This is the grip and rear enclosure of an industrial plug, IP44. All depths are from its front rim.

- **Front body:** 61.6 mm collar at 0; male buttress thread 55 x 4 at 5 to 10 mm, timed so that at the pawl its loaded flank lies midway, 7.5 mm deep, when the rim is tight and the lid catch is opposite the key; O-ring, 2 mm cord on a 48 mm seat, at 12 mm. A sprung pawl, 3 mm wide, stands 1 to 4 mm deep and reaches a radius of 29.2 mm, 90° from the lid catch; a screwdriver must reach it.
- **Terminals:** to 33 mm deep, within 45.6 mm diameter.
- **Socket lid:** its hook bears forward with 100 N, 36 mm from the axis and 49 mm deep, after riding over from the front.
- **Cable seal:** 37 mm rim, front face at 59.8 mm.
- **Cable grip:** 39.2 mm flange at 63.5 mm with four 2.4 mm keyways; about 430 N of forward thrust.
- **Gland nut:** thread 46 x 2.5, from 11 to 26.5 mm behind its mouth. The mouth moves from 78.5 to 70 mm and carries 25 saw teeth, 47.8 mm inside and 10.5 long, for a click that you provide.

Expect drops and a 4 N·m twist. 200,000 a year.

One tube has to link five neighbours, so I mould it in PA6 V0, which takes knocks. Slides form everything outside, and the core of the front thread unscrews. That thread must be cut to the front body's timing, or the notch misses the pawl when the rim is tight.

The wall is 2.1 to 2.3 mm along the tube. A 51 mm bore squeezes the O-ring to 1.5 mm, or 25 %. The rim has a 6.5 x 4.2 mm notch for the pawl and the screwdriver.

The lid catch has a curved ramp in front and a square face behind. It is 4.2 mm wide and pierced by a window, so it has no thick section. The window's corner is its weak point under the hook and needs a test.

In the tail, a shoulder takes the grip's thrust on about 121 mm², or 430 / 121 = 3.6 MPa, and four 2 mm keys stop it turning. The click is a tongue cut from the neck's wall, 6.5 mm wide, whose tooth springs 0.55 mm into the nut's teeth. Its slit lies behind the cable seal, so it lets no water into the terminals.

The model, in CadQuery:

```python
"""Housing."""

from math import radians, tan
import cadquery as cq

DRAFT = 0.6
SLOPE = tan(radians(DRAFT))
PLAY = 0.2
WALL = 2.3
EDGE = 0.5
BODY_THREAD = 55
BODY_ROOT = 52.6
BODY_THREAD_START = 5
BODY_THREAD_END = 10
SPIGOT_L = 14.6
ORING_BORE = 51
PAWL_W = 3
SLIT = 1
NOTCH_W = 6.5
LOCK_PLAY = 2
LEAD_IN = 0.9
RIM_D, FLARE_D, FLARE_L, TUBE_START = 62.2, 60.2, 11, 17
TUBE_D, TUBE_END_D, TUBE_END = 51.4, 50.8, 69
NECK_D, NECK_START = 45, 71.5
CATCH_BACK, CATCH_L, CATCH_REACH, CATCH_W, CATCH_BAR, CATCH_ARC = 49.2, 15, 38.5, 4.2, 2.5, 26
WINDOW_L, WINDOW_H = 10, 11.8
MOUTH_D, TUBE_BORE, TAIL_BORE, HOUSING_L = 55.3, 47.2, 39.6, 96.5
GLAND_THREAD = 46
GLAND_THREAD_START = 81
SEAT_AT, SEAT_BORE, SEAT_WALL = 59.8, 32, 1.6
MOUTH = [(MOUTH_D / 2, -BODY_THREAD_START), (MOUTH_D / 2 + BODY_THREAD_START * SLOPE, -LEAD_IN), (MOUTH_D / 2 + LEAD_IN, 0)]
TEETH_FLANK = 35
CLICK_AT = 73.3
CLICK_W = 6.5
CLICK_L = 10
CLICK_END = 1.5
CLICK_TIP = 24.45
FLANK_SLOPE = tan(radians(TEETH_FLANK))
SEAL_D = 37
GRIP_AT = 63.5
GRIP_KEYS = 4
GRIP_KEY_W = 2
GRIP_KEY_L = 8
OUTWARD = (False, True)


def behind(depth):
    """The plane across the axis at this depth behind a piece's origin."""
    return cq.Workplane("XY", origin=(0, 0, -depth))


def corners(*points):
    first, *others = [cq.selectors.NearestToPointSelector((x, y, 0)) for x, y in points]
    return sum(others, first)


tube, neck, tail = TUBE_D / 2, NECK_D / 2, TAIL_BORE / 2
thread_end, ring_end, cup = BODY_THREAD_END + PLAY, SPIGOT_L - EDGE, tail + SEAT_WALL
crown, waist, shoulder = (FLARE_D / 2, -FLARE_L), (tube, -TUBE_START), (TUBE_END_D / 2, -TUBE_END)
throat = (TUBE_BORE / 2, -TUBE_START)
bottom = (cup, 1 - TUBE_END), (TUBE_BORE / 2 - (TUBE_END - TUBE_START) * SLOPE, 1 - TUBE_END)
# A cup in the tube's end seats the cable seal, and its shoulder takes the grip's thrust
seat = [(tail, -GRIP_AT), (SEAL_D / 2, -GRIP_AT), (SEAL_D / 2, -SEAT_AT), (SEAT_BORE / 2, -SEAT_AT), (SEAT_BORE / 2, SEAT_WALL - SEAT_AT),
        (tail, SEAT_WALL - SEAT_AT), (cup - PLAY / 2, SEAT_WALL - GRIP_AT)]
outline = [(RIM_D / 2, 0), crown, waist, shoulder, (neck, -NECK_START),
           (neck, EDGE - GLAND_THREAD_START), (GLAND_THREAD / 2, -GLAND_THREAD_START),
           (GLAND_THREAD / 2, -HOUSING_L), (tail + (HOUSING_L - GRIP_AT) * SLOPE, -HOUSING_L),
           *seat, *bottom, throat, (ORING_BORE / 2, -ring_end), (ORING_BORE / 2, -thread_end),
           (BODY_THREAD / 2, -thread_end), (BODY_THREAD / 2, -BODY_THREAD_START), *MOUTH]
section = (
    cq.Sketch()
    .polygon([*outline, outline[0]])
    .vertices(corners(crown)).fillet(10).reset()
    .vertices(corners(waist, throat)).fillet(4).reset()
    .vertices(corners(shoulder, (neck, -NECK_START))).fillet(1.5).reset()
    .vertices(corners(*bottom)).fillet(EDGE).reset()
    .vertices(corners((ORING_BORE / 2, -thread_end))).chamfer(LEAD_IN).reset()
    .vertices(corners((GLAND_THREAD / 2, -HOUSING_L))).chamfer(EDGE).reset()
)
housing = cq.Workplane("XZ").placeSketch(section).revolve(360, (0, 0, 0), (0, 1, 0))

# Pierced catch for the hook of the socket's lid
foot, post = tube - WALL + EDGE, CATCH_BAR - CATCH_BACK
catch = (
    cq.Workplane("YZ", origin=(-CATCH_W / 2, 0, 0))
    .moveTo(foot, CATCH_L - CATCH_BACK)
    .radiusArc((CATCH_REACH, post), CATCH_ARC)
    .lineTo(CATCH_REACH, -CATCH_BACK)
    .lineTo(foot, -CATCH_BACK)
    .lineTo(foot, post)
    .lineTo(foot + WINDOW_H, post)
    .radiusArc((foot, post + WINDOW_L), -CATCH_ARC)
    .close()
    .extrude(CATCH_W)
)
catch = catch.edges(cq.selectors.NearestToPointSelector((0, CATCH_REACH, -CATCH_BACK))).fillet(1)
catch = catch.edges(cq.selectors.NearestToPointSelector((0, foot + WINDOW_H, post))).fillet(0.6)
catch = catch.faces("|X").edges().fillet(EDGE)
housing = housing.union(catch)

# Keys for the grip
keys = (
    behind(GRIP_AT)
    .polarArray(SEAL_D / 2, 180 / GRIP_KEYS, 360, GRIP_KEYS)
    .rect(GRIP_KEY_W, GRIP_KEY_W, centered=OUTWARD)
    .extrude(-GRIP_KEY_L, taper=DRAFT)
)
housing = housing.union(keys)

# Notch for the pawl and a screwdriver
notch = (
    cq.Workplane("YZ", origin=(RIM_D / 2, LOCK_PLAY - NOTCH_W / 2, 0))
    .placeSketch(cq.Sketch().rect(NOTCH_W, 2 * (SLIT + PAWL_W + PLAY)).vertices().fillet(EDGE))
    .extrude((BODY_ROOT - RIM_D) / 2, taper=DRAFT)
)
housing = housing.cut(notch)

# Click for the nut: a tongue of the neck's wall with one tooth
click_origin = (0, -CLICK_L, -CLICK_AT - CLICK_W / 2)
tongue = (
    cq.Workplane("YZ", origin=click_origin)
    .rect(CLICK_L + CLICK_END, CLICK_W, centered=OUTWARD)
    .extrude(tube)
)
slit = (
    cq.Workplane("YZ", origin=click_origin)
    .rect(CLICK_L + CLICK_END + SLIT, CLICK_W + 2 * SLIT, centered=OUTWARD)
    .extrude(tube)
    .cut(tongue)
    .edges("|X and <Y")
    .fillet(0.4 * SLIT)
)
tooth = (
    behind(CLICK_AT)
    .polyline([(neck - 1, -CLICK_L / 2), (CLICK_TIP, 0), (CLICK_TIP - CLICK_END * FLANK_SLOPE, CLICK_END), (neck - 1, CLICK_END)])
    .close()
    .extrude(-CLICK_W)
)
housing = housing.cut(slit).union(tooth)

result = housing
```
